- Drives a robot's elbow: takes a toothed belt and turns a hollow shaft. It also passes a locknut's clamping force on to the bearing below.
- Datum: the top of the upper bearing's inner ring; heights count up from there.
- Bearing: inner ring 25 bore, 28.8 outside. The outer ring begins at 28.9 and must not be touched.
- Shaft: 25 mm, with a flat 11.5 mm from its axis from height 8 to the shaft's top at 27, through the nut's thread too, so that a D-bore can slide on. A 22.8 mm neck interrupts the flat from 15 to 18. The nut, 38 mm across, seats at height 18.
- Belt: 3GT, 9 mm wide, running at heights 9 to 18. The motor's pulley has 16 teeth and gives 0.9 Nm; the elbow needs 3 Nm.
- Room: a 34.5 mm hole up to height 5, then a pocket 58 mm across. Screw heads on a 48 mm circle reach height 7.2.
- Quantity: 200 a year.

3 Nm from 0.9 Nm needs a ratio of 3.33, so at least 53.3 teeth. I take 54, which gives 3.04 Nm and an outside diameter of 50.8 mm.

The piece is turned from 6061, then the teeth and D-bore are milled in one set-up so that they run true to each other. Hard anodising protects the teeth from the belt.

The hub starts at 28.5 mm diameter for the first millimetre, so it presses on the inner ring only. It then widens to 33 mm, which clears the hole by 0.75 mm all round. It lifts the belt's lower flange to 8.2 mm, 1 mm above the screw heads. The top face at 18 mm takes the nut.

The flat lies in the toothed length only, and 6 mm of it bears on the shaft. At 3.04 Nm its edge sees about 3 × 3,040/(4.9² × 6) = 63 MPa, even without help from the nut's friction. One flange, 53.8 mm across, carries the belt from below.

The part in build123d (millimetres):

```python
"""Elbow pulley."""

from math import cos, radians, sin, tan
from build123d import *

ELBOW_PULLEYS = (50.8, 14.5)
ELBOW_FLAT = 11.5
GT_DEPTH, GT_ROOT, GT_FLANK = 1.14, 0.85, 15  # 3GT groove
ELBOW_BELT_Z = 9
ELBOW_NUT_Z = 18


def polar(r, angle):
    return r * cos(radians(angle)), r * sin(radians(angle))


CUT = Mode.SUBTRACT


def prism(points, z0, z1, mode=Mode.ADD, plane=Plane.XY):
    """An extruded polygon; a third number rounds that corner."""
    with BuildSketch(plane.offset(z0), mode=Mode.PRIVATE) as section:
        outline(points)
    extrude(section.sketch, z1 - z0, dir=plane.z_dir, mode=mode)


def outline(points):
    shape = Polygon(*[p[:2] for p in points], align=None)
    for x, y, r in (p for p in points if len(p) > 2 and p[2]):
        shape = fillet(shape.vertices().sort_by_distance((x, y))[0], r)


def block(x0, x1, y0, y1, z0, z1, mode=Mode.ADD, r=0, plane=Plane.XY):
    prism([(x0, y0, r), (x1, y0, r), (x1, y1, r), (x0, y1, r)], z0, z1, mode, plane)


def turned(profile):
    """A revolved outline of (diameter, height)."""
    with BuildSketch(Plane.XZ, mode=Mode.PRIVATE) as section:
        Polygon(*[(d / 2, z) for d, z in profile], align=None)
    revolve(section.sketch, Axis.Z)


def pulley_blank(bore, hub, d, z0, z1):
    return [(bore, hub[0][1] if hub else z0 - 0.8), *hub, (d + 3, z0 - 0.8), (d + 3, z0), (d, z0), (d, z1), (bore, z1)]


ELBOW_PULLEY = pulley_blank(25.03, [(28.5, 0), (28.5, 1), (33, 1), (33, 8.2)], ELBOW_PULLEYS[0], ELBOW_BELT_Z, ELBOW_NUT_Z)
blank = ELBOW_PULLEY
count = 54
flat = ELBOW_FLAT

(bore, _), *hub, _, _, (d, z0), (_, z1), _ = blank
x, y = polar(GT_ROOT, 90 + GT_FLANK)
mouth = (x + 1, y + tan(radians(GT_FLANK)))
with BuildSketch() as gap:
    with BuildLine():
        ThreePointArc((x, y), (-GT_ROOT, 0), (x, -y))
        Polyline((x, -y), (mouth[0], -mouth[1]), mouth, (x, y))
    make_face()
with BuildPart() as wheel:
    turned(blank)
    block(flat + 0.02, bore / 2 + 0.5, -bore / 2, bore / 2, z0 if hub else blank[0][1], z1)
    with BuildSketch(Plane.XY.offset(z0)), PolarLocations(d / 2 - GT_DEPTH + GT_ROOT, count):
        add(gap.sketch)
    extrude(amount=z1 - z0, mode=CUT)

result = wheel.part
```
